- Holds a small submersible pump down on the floor of its steel housing, inside a parts washer's tub.
- Datum: the rear face of the housing's back wall, and the top of its floor.
- The pump lies on its side. Its plastic body is 52 mm wide and 52 mm high, with 8 mm corners, and runs out 51 mm from the back wall.
- Two M4 studs stand on the floor 36 mm from the back wall, 39 mm to each side of the pump's middle. Each has a weld collar of 5.5 mm diameter at its root, and takes a washer of 12 mm outside diameter and an M4 flange nut.
- Keep clear of the outlet pipe, which begins 52 mm from the back wall, and of the mains lead, which leaves the body's top and reaches to 19 mm from the wall.
- The pump weighs 0.45 kg, runs at 3,600 rpm on 30 W, and is jolted as the cart rolls.
- Always wet with mildly alkaline cleaner, 5 to 40 °C.
- 4,000 needed a year.

The loads are small: 4.4 N of weight, and about 30 W / 377 rad/s = 0.08 N m of motor torque. What matters is that the pump neither lifts nor turns, and that its plastic body isn't crushed.

The strap is a square hoop with two feet. It is 52 mm high inside, the same as the pump, so the feet meet the floor just as the crown meets the body, and tight nuts don't squeeze the plastic. Inside it is 53.2 mm wide, which leaves 0.6 mm on each side to drop it over.

At 18 mm wide it fits between the outlet pipe and the lead, with about 7 mm free on both sides. The feet have 6.5 mm holes, which pass over the studs' weld collars and let the feet lie flat.

I make it from 1.21 mm DC01, laser cut and bent. The edges are tumbled before powder coating, since the strap lives under the liquid.

The part in FreeCAD (millimetres):

```python
"""Pump strap. The floor's top is x = 0 and up is -X; y = 0 is the pump's middle.
z = 0 is the strap's middle, 36 mm from the back wall's rear face, and +Z points to that wall."""

import FreeCAD as App
import Part
from FreeCAD import Vector

GA18 = 1.21
STUD_HOLE = 6.5
PUMP_W = 52
STRAP_W = 18
STRAP_STUD = 39
SIDES = (-1, 1)


def strip(points, t):
    """Section of folded sheet about its middle line; the inside radius is one thickness."""
    points = [Vector(x, y, 0) for x, y in points]
    ways = [(b - a).normalize() for a, b in zip(points, points[1:])]
    radius = t + t / 2
    runs, starts, ends = [], [], []
    for s in SIDES:
        first, last = [Vector(-w.y, w.x, 0) * (s * t / 2) for w in (ways[0], ways[-1])]
        at = points[0] + first
        starts.append(at)
        edges = []
        for corner, a, b in zip(points[1:-1], ways, ways[1:]):
            centre = corner + (b - a) * radius
            turn = 1 if a.cross(b).z > 0 else -1
            r = radius - s * turn * t / 2
            bend = [centre - b * r, centre + (a - b).normalize() * r, centre + a * r]
            edges.append(Part.LineSegment(at, bend[0]).toShape())
            edges.append(Part.Arc(*bend).toShape())
            at = bend[2]
        ends.append(points[-1] + last)
        edges.append(Part.LineSegment(at, ends[-1]).toShape())
        runs.append(edges)
    start = Part.LineSegment(*starts).toShape()
    end = Part.LineSegment(*ends).toShape()
    return Part.Face(Part.Wire(runs[0] + [end] + runs[1][::-1] + [start]))


def fold(points, t, length):
    """A folded section on the XY plane, run out evenly to both sides."""
    section = strip(points, t)
    section.translate(Vector(0, 0, -length / 2))
    return section.extrude(Vector(0, 0, length))


half, side = GA18 / 2, PUMP_W / 2 + GA18
left = [(-half, -STRAP_STUD - 8), (-half, -side), (-PUMP_W - half, -side)]
strap = fold(left + [(x, -y) for x, y in reversed(left)], GA18, STRAP_W)
for s in SIDES:
    strap = strap.cut(Part.makeCylinder(STUD_HOLE / 2, 3 * GA18, Vector(-2 * GA18, s * STRAP_STUD, 0), Vector(1, 0, 0)))

result = strap
Part.show(result)
```
